Sliding contact for a joystick's position sensor:

- It joins two parallel tracks, 3 mm apart, printed in conductive plastic on a fixed board.
- It is carried on an arm that swings 20° each way across the board. The flat seat on the arm lies 2.1 mm from the tracks.
- Datum: the line through two 1.4 mm plastic pegs on that seat, 2.4 mm apart. The contact must touch 7.7 mm ahead of this line.
- The pegs are melted over to hold it.
- Signals are a few volts at very small currents, so the surface must not tarnish.
- Four million strokes, greased machinery nearby, 0 to 45 °C.
- 16,000 a year, four in each joystick.

Small currents and a soft printed film call for a light, steady touch and a clean surface. The contact is phosphor bronze strip, 0.1 mm thick, nickel plated and then gilded.

Two fingers, 1.3 mm wide and 3 mm apart, reach one track each. A 0.3 mm slit splits each finger into two tines of 0.5 mm, so that one can ride over a speck of dirt while the other keeps touching.

The fingers are 6 mm long. On the tracks they rise at about 19°, which bridges the 2.1 mm gap and brings the touching line to its place. Bent to just that angle, they would only graze the tracks, with no force. They are therefore bent to 29°, and the program draws them so, free of the board; the touching line moves 0.3 mm ahead as they are pressed flatter. The toes stand 3.1 mm high and the board presses them down by 1 mm, which gives about 0.05 N on each tine and 400 MPa at its root, so the strip must be spring-hard. Their ends curve back in a rounded toe that slides both ways without digging in. The bends have 0.5 mm inside radius, five times the thickness.

The root is a plain 4.6 mm wide flat with two 1.5 mm holes for the pegs. At 16,000 a year a progressive die pays, with the roots carrying the strip.

The part in CadQuery (millimetres):

```python
"""Wiper. Two pairs of spring fingers on a flat root; each ends in a rounded toe.

The fingers are drawn free; the board presses their toes down by 1 mm. x = 0 is the start of the heel's bend,
1.7 ahead of the line through the pegs; z = 0 lies on the arm's seat.
"""

import math

import cadquery as cq

FINGER_PITCH = 3
FINGER_W = 1.3
FINGER_SLIT = 0.3
FINGER_ROOT = 0.4
WIPER_T, WIPER_W, WIPER_ROOT, WIPER_BEND, FINGER_L, TOE_L, RISE, TOE = 0.1, 4.6, 3.4, 0.5, 6, 1, 29, 50
PEG_HOLE = 1.5
PEGS = [(-1.7, -1.2), (-1.7, 1.2)]


def polar(start, distance, angle):
    a = math.radians(angle)
    return (start[0] + distance * math.cos(a), start[1] + distance * math.sin(a))


inner, outer = WIPER_BEND, WIPER_BEND + WIPER_T

# bend centres: the heel's lies above the strip, the toe's below it
heel = (0, outer)
toe = polar(polar(heel, inner + outer, RISE - 90), FINGER_L, RISE)
tip = RISE - TOE

wiper = (
    cq.Workplane("XZ")
    .moveTo(-WIPER_ROOT, 0)
    .lineTo(0, 0)
    .threePointArc(polar(heel, outer, RISE / 2 - 90), polar(heel, outer, RISE - 90))
    .lineTo(*polar(toe, inner, RISE + 90))
    .threePointArc(polar(toe, inner, RISE - TOE / 2 + 90), polar(toe, inner, tip + 90))
    .lineTo(*polar(polar(toe, inner, tip + 90), TOE_L, tip))
    .lineTo(*polar(polar(toe, outer, tip + 90), TOE_L, tip))
    .lineTo(*polar(toe, outer, tip + 90))
    .threePointArc(polar(toe, outer, RISE - TOE / 2 + 90), polar(toe, outer, RISE + 90))
    .lineTo(*polar(heel, inner, RISE - 90))
    .threePointArc(polar(heel, inner, RISE / 2 - 90), (0, WIPER_T))
    .lineTo(-WIPER_ROOT, WIPER_T)
    .close()
    .extrude(WIPER_W / 2, both=True)
)

for count, gap in ((3, FINGER_PITCH - FINGER_W), (2, FINGER_SLIT)):
    slits = (
        cq.Workplane("XY", origin=(5 - FINGER_ROOT, 0, 0))
        .rarray(1, FINGER_PITCH, 1, count)
        .rect(10, gap)
        .extrude(4, both=True)  # past the top of the free toes
    )
    wiper = wiper.cut(slits)

result = (
    wiper.copyWorkplane(cq.Workplane("XY", origin=(0, 0, WIPER_T)))
    .pushPoints(PEGS)
    .hole(PEG_HOLE)
)
```
